A tool arm turns in a fork on a 3 mm pin, and must stay where it is put when its lock screw is eased. Tool and payload together pull with up to 0.07 N m. Springs press the arm sideways against one cheek with 130 N; what goes between arm and cheek is yours to design.

Datum is the pin's axis. The fork's slot is 7 mm wide and the arm 6.44 mm thick. The slot's floor lies 13.05 mm from the axis, and the arm's round end reaches 13 mm. Both are anodised aluminium and should not rub on each other. A knock of 50 N toward this cheek, 36.7 mm from the axis, should not tip the arm. The movement is slow, by hand, a few times a day, without oil. Quantity: 300 a year.

The drag needed is at least 0.07 N m, and a large ring gives it with a steady feel. At 24 mm outside, the mean friction radius is about 8 mm. With friction of 0.2 that makes 130 N x 0.2 x 8 mm = 0.21 N m, three times the need. The ring still clears the slot's floor by 1 mm.

The size also settles the knock. Spring and knock together press with 180 N, centred 50 x 36.7 / 180 = 10.2 mm from the pin. That is inside the ring's 12 mm edge, so the arm does not tip.

Phosphor bronze runs dry on anodised aluminium without seizing. The washer is laser cut from 0.46 mm sheet, which leaves 0.1 mm of free room in the slot. The bore of 3.3 mm passes the pin loosely, since the pin and not the washer locates the arm.

The model, in build123d:

```python
"""Friction washer. It lies between the tool arm and the fork's far cheek"""

from build123d import *

Z = Vector(0, 0, 1)
FRICTION_WASHER = (3.3, 24, 0.46)
HANGING = (Align.CENTER, Align.CENTER, Align.MAX)
STANDING = (Align.CENTER, Align.CENTER, Align.MIN)


def put(point, out):
    """The place at that point whose z points the way out."""
    return Plane(point, z_dir=out).location


def drilled(mouths, out, d, depth, lead=0):
    with Locations(*[put(p, out) for p in mouths]):
        Cylinder(d / 2, depth, align=HANGING, mode=Mode.SUBTRACT)
        if lead:
            Cone(d / 2, d / 2 + lead, lead, align=HANGING, mode=Mode.SUBTRACT)


def washer(bore, outside, thick):
    with BuildPart() as ring:
        Cylinder(outside / 2, thick, align=STANDING)
        drilled([(0, 0, 0)], -Z, bore, thick)
    return ring.part


result = washer(*FRICTION_WASHER)
```
